- One pole of a robot's charging contact: 42 V, 5 A.
- The dock grips a round pin of 14 mm diameter over 40 mm of bare length and slides on and off at every charge.
- Datum: outer face of the insulating bush, z = 0, pointing outward. The pin's tip may reach z 55.
- Behind z = 0 lie a 6 mm bush, a 2.5 mm metal wall and another 6 mm bush. The bushes have 6.6 mm bores and are 30 mm across; the pin must not touch the wall.
- The charging lead arrives inside with an M6 ring lug, 1 mm thick.
- The second pole is 48 mm away, centre to centre.
- Exposed to rain and road dirt.
- Quantity: 120 a year.

Current is no problem at 5 A; lasting contact and a sound joint are. I choose brass C360, which conducts and turns well, with nickel plating against tarnish.

The pin is 14 mm in diameter and 52 mm long, with a 2 mm chamfer to find the dock. Its first 4 mm are a 19 mm hexagon for a spanner, so the pin can be held while the nuts are tightened. That leaves 48 mm bare. Starting from hexagon bar gives the flats without milling.

An M6 stud passes the bushes. Bushes and wall take 14.5 mm, a washer 1.6, a thin nut 3, the lug 1 and a locknut 8: 28.1 mm in all, so the stud is 29 mm long. The thin nut clamps the pin; the locknut holds the lug separately. Only the last 14 mm are threaded, beginning just before the thin nut.

CAD program (CadQuery, mm):

```python
"""Docking pin. Charging contact with a hexagon collar and an M6 stud."""

import math

import cadquery as cq

DOCK_D = 14
DOCK_L = 52
DOCK_STUD = 29
DOCK_HEX = 19
DOCK_COLLAR = 4

pin = cq.Workplane("XY").circle(DOCK_D / 2).extrude(DOCK_L).faces(">Z").edges().chamfer(2)
stud = cq.Workplane("XY").circle(6 / 2).extrude(-DOCK_STUD).faces("<Z").edges().chamfer(0.8)
collar = (
    cq.Workplane("XY")
    .polygon(6, DOCK_HEX / math.cos(math.radians(30)))
    .extrude(DOCK_COLLAR)
)

result = pin.union(collar).union(stud)
```
